- Carries the battery of an indoor robot and closes the opening it comes out through, downward.
- Battery: 120 (x) × 138 (y) × 72 mm, 2.2 kg, centred on the datum; z 0 is the underside of the robot's floor plate.
- Floor plate opening: 126 × 146 mm, widened to 162 mm in x over the middle 54 mm of y. M4 nuts at (±71, ±50) take screws from below.
- A strap over the battery stands on the tray: M4 nuts in its feet at (±71, ±15), also screwed from below. It holds the battery in x.
- The tray must hold the battery in y.
- Nothing, screw heads included, may hang lower than 3.7 mm under the floor plate.
- Load: three times the battery's weight on bumps, 65 N.
- Handled at every battery change; 1,500 a year.

Only 3.7 mm is free under the floor plate, and an M4 button head takes 2.2 mm of it. Sheet of 1.21 mm brings the total to 3.4 mm. DC01 bends cleanly at that gauge, so the tray is one laser-cut blank with two folds.

- **Walls.** Two upstands 22 mm high hold the battery in y, with 1.5 mm of play on each side. Their outer faces are 143.4 mm apart, so they rise through the 146 mm opening with 1.3 mm to spare at each end.
- **Base.** It spreads to 158 × 120 mm and overlaps the floor plate beside the opening, where the four tray screws pass.
- **Holes.** All eight are 4.5 mm clearance holes, and the threads stay in the neighbours. With the outer four screws out, tray, strap and battery come down together.
- **Corners.** Square top corners on the upstands, in 1.21 mm sheet, could cut a hand at a battery change. All four have the 3 mm radius that the base's corners have, and the blank's edges are deburred all round before it is folded.

The part in OpenSCAD (millimetres):

```openscad
// Battery tray. Here z 0 is the tray's own underside, 1.21 mm below that of the floor plate.

$fn = 96;
eps = 0.01;

THIN = 1.21;
THIN_R = 1.2;
BATTERY = [120, 138, 72];
STRAP_SCREW_PITCH = [142, 30];
TRAY_SCREW_PITCH = [142, 100];
STRAP_FOOT = STRAP_SCREW_PITCH[0] / 2 + 8;
SIDES = [-1, 1];
CLEAR = 4.5;  // M4 clearance holes, ISO 273
HEIGHT = 22;
CORNER_R = 3;

half = BATTERY[1] / 2 + 1.5 + THIN;

// The corners of a rectangle a by b about the origin.
function corners(size) = [for (j = SIDES, i = SIDES) [i * size[0] / 2, j * size[1] / 2]];

STRAP_SCREWS = corners(STRAP_SCREW_PITCH);
TRAY_SCREWS = corners(TRAY_SCREW_PITCH);

// A rectangle standing on y 0, with its two lower corners rounded.
module round_bottom(width, height, r) {
    hull() {
        for (i = SIDES)
            translate([i * (width / 2 - r), r]) circle(r);
        translate([-width / 2, height - 1]) square([width, 1]);
    }
}

// A section in y and z, extruded along x.
module along_x(length) {
    rotate([90, 0, 90])
        linear_extrude(length, center = true)
            children();
}

module bent_sheet() {
    difference() {
        intersection() {
            along_x(BATTERY[0] + 2 * eps)
                round_bottom(2 * half, HEIGHT + eps, THIN_R + THIN);
            // the upstands' top corners, for the hands; the blank is deburred too
            rotate([90, 0, 0])
                linear_extrude(2 * half + 2 * eps, center = true)
                    translate([0, HEIGHT])
                        rotate(180)
                            round_bottom(BATTERY[0], HEIGHT + eps, CORNER_R);
        }
        along_x(BATTERY[0] + 4 * eps)
            translate([0, THIN])
                round_bottom(2 * (half - THIN), HEIGHT, THIN_R);
    }
}

module foot() {
    linear_extrude(THIN)
        hull()
            for (p = corners([2 * (STRAP_FOOT - CORNER_R), TRAY_SCREW_PITCH[1] + 20 - 2 * CORNER_R]))
                translate(p) circle(CORNER_R);
}

difference() {
    union() {
        bent_sheet();
        foot();
    }
    for (p = concat(STRAP_SCREWS, TRAY_SCREWS))
        translate([p[0], p[1], -eps])
            cylinder(d = CLEAR, h = THIN + 2 * eps);
}
```
